We need the rail that closes each short-way end of a welded floor frame, 1,200 mm long and 1,000 mm wide, under a sack-handling column.

From the rail's middle:
- Two side members butt against it at 560 to 600 mm each way, and two inner members at 101 to 141 mm. All are 80 mm high, and their ends lie 460 mm from the frame's centre.
- Feet 80 mm wide stand under it, centred at 540 mm each way.
- The footprint ends 500 mm from the frame's centre.

The column's tilt puts about 1.2 kN, up or down, on the rail at each inner member. One rail also needs a place on top for an M12 earthing bolt near its right end, with its nut in reach. Indoors, cement dust. 600 a year.

The rail has to bridge from the inner members to the feet and give four members a flat face to weld to. Channel 80 × 40 × 5 in S235 does both: its back is the flat face, its height matches the neighbours, and its 40 mm flanges fill the strip up to the footprint's edge.

Each inner member loads it about 0.42 m from a foot, so it bends with 1.2 × 0.42 = 0.5 kN m. The section modulus is 17.7 cm³, which gives 28 MPa.

It is sawn square to 1,200 mm. The earthing bolt gets a 13.5 mm hole in one flange, 20 mm from the end and 22.5 mm from the back. That is the middle of the flange's free width, and the open side leaves the nut in reach. Both rails are drilled alike, so there is one part to saw and stock; the spare hole does no harm. Paint goes on after welding. On the rail that takes the earthing bolt, the top is masked 30 mm across round the hole, since paint under the lead's lug would insulate it.

The model, in FreeCAD:

```python
"""End rail, about its middle: its top is at +y, its open side at +z and its right end at +x."""

import FreeCAD as App
import Part
from FreeCAD import Vector

BASE_L = 1200
CHANNEL_H, CHANNEL_W, CHANNEL_T = 80, 40, 5
EARTH_X = 580  # the bolt on the front rail's corner
BOLT_HOLE = 13.5


def channel_section(x=0):
    """The base's channel across X, its back on z = 0."""
    outer = CHANNEL_H / 2
    inner = outer - CHANNEL_T
    points = [
        (-outer, 0),
        (outer, 0),
        (outer, CHANNEL_W),
        (inner, CHANNEL_W),
        (inner, CHANNEL_T),
        (-inner, CHANNEL_T),
        (-inner, CHANNEL_W),
        (-outer, CHANNEL_W),
        (-outer, 0),
    ]
    return Part.Face(Part.makePolygon([Vector(x, y, z) for y, z in points]))


EARTH_HOLE = (EARTH_X, (CHANNEL_W + CHANNEL_T) / 2)  # along the rail, and from its back
length = BASE_L
holes = [EARTH_HOLE]

bar = channel_section(-length / 2).extrude(Vector(length, 0, 0))
for x, z in holes:
    bar = bar.cut(Part.makeCylinder(BOLT_HOLE / 2, CHANNEL_T, Vector(x, CHANNEL_H / 2 - CHANNEL_T, z), Vector(0, 1, 0)))

result = bar
Part.show(result)
```
